This piece closes the front and top of a benchtop liquid filler's cabinet; side walls are welded into its ends. Measure x from the middle, y rearward from the face, z from the bench: the base plate is 600 wide, its top at z = 25, its rear edge at y = 180, with a 3 mm foam strip at y = 3 to 13 that must keep spills out. An arm sweeps x = -214 to 72, z = 186 to 232 through the face, and a thin flag on its left side, within the same height, reaches x = -223.5; bellows behind cover x = -278 to 142, z = 168.5 to 250. The face carries a touch panel (cut-out 121 × 89 at x = -212, z = 321), two Ø16 buttons and a Ø16 lamp (x = -122, z = 291, 323, 355) and a 119 × 215 cover plate at x = 239.5, z = 280.5, with M5 screws at ±51.5 by 0 and ±99.5, over two 76 mm square openings 99.5 apart. The door takes M4 screws at x = ±100, z = 368. We need 200 a year.

Spills suggest stainless, and 200 a year pays for no dies, so I laser-cut one 1.5 mm sheet of 304 and bend it three times. Face, roof and rear lip then have no seam between them.

At the bottom the face turns back 14 mm. The underside of that return lies at z = 27, which squeezes the 3 mm foam to 2. The roof lies at z = 398. With an inside radius of 8 the bend starts at 388.5, so the cover plate, whose top is at 388, still lies on flat sheet.

The arm's slot is 342 × 64. It leaves 9 mm above and below the arm and 3.5 mm beside the flag, and stays within the bellows. The rear lip comes down 38 mm, to z = 360, which leaves 8 mm under the door screws. Sheet of 1.5 mm would hold only two turns of an M4 thread, so the screw holes are sized for clinch nuts.

The part in CadQuery (millimetres):

```python
"""Cabinet shell."""

import cadquery as cq


def pair(middle, pitch):
    return middle - pitch / 2, middle + pitch / 2


def row(middle, pitch, count):
    return [middle + (k - (count - 1) / 2) * pitch for k in range(count)]


CLINCH = {4: (5.4, 7.9), 5: (6.4, 8.7)}  # shank and body of self-clinching nuts
PLATE = 10  # thickness of the base plate
WIDTH = 600
DEPTH = 180
FOOT_H = 15
BASE_TOP = FOOT_H + PLATE
SKIN, TOP, TOP_R, FACE_GAP = 1.5, 398, 8, 2
LIP = 38
SILL, SILL_Z = 14, BASE_TOP + FACE_GAP  # the face's return
SLOT_XS, SLOT_ZS = (-227, 115), (177, 241)
PANEL_AT = (-212, 0, 321)
PANEL_CUT_W, PANEL_CUT_H = 121, 89
KEY_X, KEY_ZS, KEY_D = -122, row(323, 32, 3), 16  # start button, status lamp, power button
BLANK_X = 239.5
BLANK_Z = 280.5
BLANK_XS, BLANK_ZS = pair(0, 103), row(0, 99.5, 3)
HATCH, HATCH_ZS = 76, pair(0, 99.5)  # openings for rotary pump heads behind the blanking plate
DOOR_TOP_XS = pair(0, 200)
DOOR_TOP_Z = 368

top_bend = TOP_R + SKIN  # outer radii of the folds
sill_bend = 2 * SKIN

shell = (
    cq.Workplane("YZ")
    .moveTo(SILL, SILL_Z)
    .lineTo(sill_bend, SILL_Z)
    .tangentArcPoint((0, SILL_Z + sill_bend), relative=False)
    .lineTo(0, TOP - top_bend)
    .tangentArcPoint((top_bend, TOP), relative=False)
    .lineTo(DEPTH - top_bend, TOP)
    .tangentArcPoint((DEPTH, TOP - top_bend), relative=False)
    .lineTo(DEPTH, TOP - LIP)
    .lineTo(DEPTH - SKIN, TOP - LIP)
    .lineTo(DEPTH - SKIN, TOP - top_bend)
    .tangentArcPoint((DEPTH - top_bend, TOP - SKIN), relative=False)
    .lineTo(top_bend, TOP - SKIN)
    .tangentArcPoint((SKIN, TOP - top_bend), relative=False)
    .lineTo(SKIN, SILL_Z + sill_bend)
    .tangentArcPoint((sill_bend, SILL_Z + SKIN), relative=False)
    .lineTo(SILL, SILL_Z + SKIN)
    .close()
    .extrude(WIDTH / 2, both=True)
)

slot = (
    cq.Workplane("XZ")
    .moveTo(sum(SLOT_XS) / 2, sum(SLOT_ZS) / 2)
    .rect(SLOT_XS[1] - SLOT_XS[0], SLOT_ZS[1] - SLOT_ZS[0])
    .extrude(-SKIN)
)
panel = (
    cq.Workplane("XZ")
    .moveTo(PANEL_AT[0], PANEL_AT[2])
    .rect(PANEL_CUT_W, PANEL_CUT_H)
    .extrude(-SKIN)
)
hatches = (
    cq.Workplane("XZ")
    .pushPoints([(BLANK_X, BLANK_Z + z) for z in HATCH_ZS])
    .rect(HATCH, HATCH)
    .extrude(-SKIN)
    .edges("|Y")
    .fillet(5)
)
keys = (
    cq.Workplane("XZ")
    .pushPoints([(KEY_X, z) for z in KEY_ZS])
    .circle((KEY_D + 0.2) / 2)
    .extrude(-SKIN)
)
blank_nuts = (
    cq.Workplane("XZ")
    .pushPoints([(BLANK_X + x, BLANK_Z + z) for x in BLANK_XS for z in BLANK_ZS])
    .circle(CLINCH[5][0] / 2)
    .extrude(-SKIN)
)
door_nuts = (
    cq.Workplane("XZ", origin=(0, DEPTH, 0))
    .pushPoints([(x, DOOR_TOP_Z) for x in DOOR_TOP_XS])
    .circle(CLINCH[4][0] / 2)
    .extrude(SKIN)
)

result = shell.cut(slot).cut(panel).cut(hatches).cut(keys).cut(blank_nuts).cut(door_nuts)
```
